- Joins a servo motor's own leads to a socket for its power cable, so that the cable can be changed without soldering.
- Datum: the frame's flat top, on its centre line, 78 mm behind the mounting face; y rearward.
- It lies over a window in the frame, 21 mm wide, from y 16 to 32.5. Leads come up through it: three phases, 1.6 mm over insulation, and two brake leads of 1.2.
- Socket on top: 14 wide, y 21 to 32.5. Its 1 mm pins are at x −5, 0 and 5, y 23 (phases) and x ±2.5, y 30.5 (brake).
- Two M3 screws at x ±7.6, y 12.2 clamp it, through a cable clamp that stands on it.
- 200 V phases, 4.1 A rated, 17.5 A crest; brake 24 V, 0.42 A.
- Room: 24 wide, y 8 to 34. About 105 °C.
- 30,000 a year.

The board has to carry the socket, insulate it from the frame and give each lead a joint that can be reached. FR4 of 1.6 mm, in a high-temperature grade, does the first two; the joints need copper on it.

It is 23.2 mm wide and 25.15 long. That overlaps the window by 1.1 at the sides and at the rear, and reaches forward under the cable clamp, whose two screws hold it.

Leads are soldered from above, so their holes must not lie under the socket. The phase holes, 1.3 mm, stand in a row at y 19.5, 1.5 ahead of it, each in line with its pin. At a pitch of 5 they have 3.7 mm between them. The brake's holes, 0.9 mm, stand 1.5 beside the socket, at x ±8.5 and y 30, well away from the phases. All five lie over the window, so the leads rise straight into them. The socket's pins have holes of 1.2 mm.

Bare FR4 would join no lead to its pin. So the ten holes for leads and pins are plated, with a pad on each face, and five straight tracks of 70 µm copper lie on the upper face, each from a lead to its pin: 2.3 mm wide for the phases, with pads as wide, which leaves 2.7 mm between them, and 1 mm wide for the brake, with pads of 2. The holes' sizes hold after plating.

The socket stands on the tracks, 0.07 mm above the FR4, and hides its pins from above, so they are soldered from below before the board is fitted. All pads on the lower face lie within the window, clear of the frame.

The model, in CadQuery:

```python
"""Terminal board. Lies over the frame's window. The leads of stator and brake are drawn up through its eyes, soldered from above and cut off."""

import cadquery as cq

M3_HOLE = 3.4
BOARD_T = 1.6
PHASE_HOLE = 1.3
CLAMP = (23.2, 7.5)
CLAMP_Y = 12.2
CLAMP_SCREW_X = 7.6
TERMINAL_Y = (CLAMP_Y - CLAMP[1] / 2, 33.6)
TERMINAL_PITCH = 5
PHASE_EYES = [(TERMINAL_PITCH * k, 19.5) for k in (1, 0, -1)]  # U, V, W
PHASE_PINS = [(x, 23) for x, y in PHASE_EYES]
BRAKE_EYES = [(side * 8.5, 30) for side in (1, -1)]
BRAKE_PINS = [(side * TERMINAL_PITCH / 2, 30.5) for side in (1, -1)]  # 7.9 from the nearest phase
BRAKE_HOLE = 0.9
PIN = (1, 1.2)  # a contact, and its hole in the board
COPPER_T = 0.07  # drawn as one with the board
PHASE_TRACK = 2.3  # its pads are as wide
BRAKE_TRACK = (1, 2)  # its width, and its pads'
CLAMP_SPOTS = [(side * CLAMP_SCREW_X, CLAMP_Y) for side in (-1, 1)]


def midway(eyes, pins):
    return [((a + c) / 2, (b + d) / 2) for (a, b), (c, d) in zip(eyes, pins)]


board = (
    cq.Workplane("XY", origin=(0, TERMINAL_Y[0], 0))
    .box(CLAMP[0], TERMINAL_Y[1] - TERMINAL_Y[0], BOARD_T, centered=(True, False, False))
    .edges("|Z")
    .fillet(1)
)

# tracks and upper pads
top = cq.Workplane("XY", origin=(0, 0, BOARD_T))
phase_tracks = (
    top.pushPoints(midway(PHASE_EYES, PHASE_PINS))
    .slot2D(PHASE_PINS[0][1] - PHASE_EYES[0][1] + PHASE_TRACK, PHASE_TRACK, 90)
    .extrude(COPPER_T)
)
brake_tracks = (
    top.pushPoints(midway(BRAKE_EYES, BRAKE_PINS))
    .rect(BRAKE_EYES[0][0] - BRAKE_PINS[0][0], BRAKE_TRACK[0])
    .extrude(COPPER_T)
)
brake_pads = top.pushPoints(BRAKE_EYES + BRAKE_PINS).circle(BRAKE_TRACK[1] / 2).extrude(COPPER_T)
board = board.union(phase_tracks).union(brake_tracks.union(brake_pads))

# lower pads, within the frame's window
for spots, width in ((PHASE_EYES + PHASE_PINS, PHASE_TRACK), (BRAKE_EYES + BRAKE_PINS, BRAKE_TRACK[1])):
    board = board.union(cq.Workplane("XY").pushPoints(spots).circle(width / 2).extrude(-COPPER_T))

for spots, hole in (
    (CLAMP_SPOTS, M3_HOLE),
    (PHASE_EYES, PHASE_HOLE),
    (BRAKE_EYES, BRAKE_HOLE),
    (PHASE_PINS + BRAKE_PINS, PIN[1]),
):
    # size after plating
    board = board.cut(cq.Workplane("XY").pushPoints(spots).circle(hole / 2).extrude(2 * BOARD_T, both=True))

result = board
```
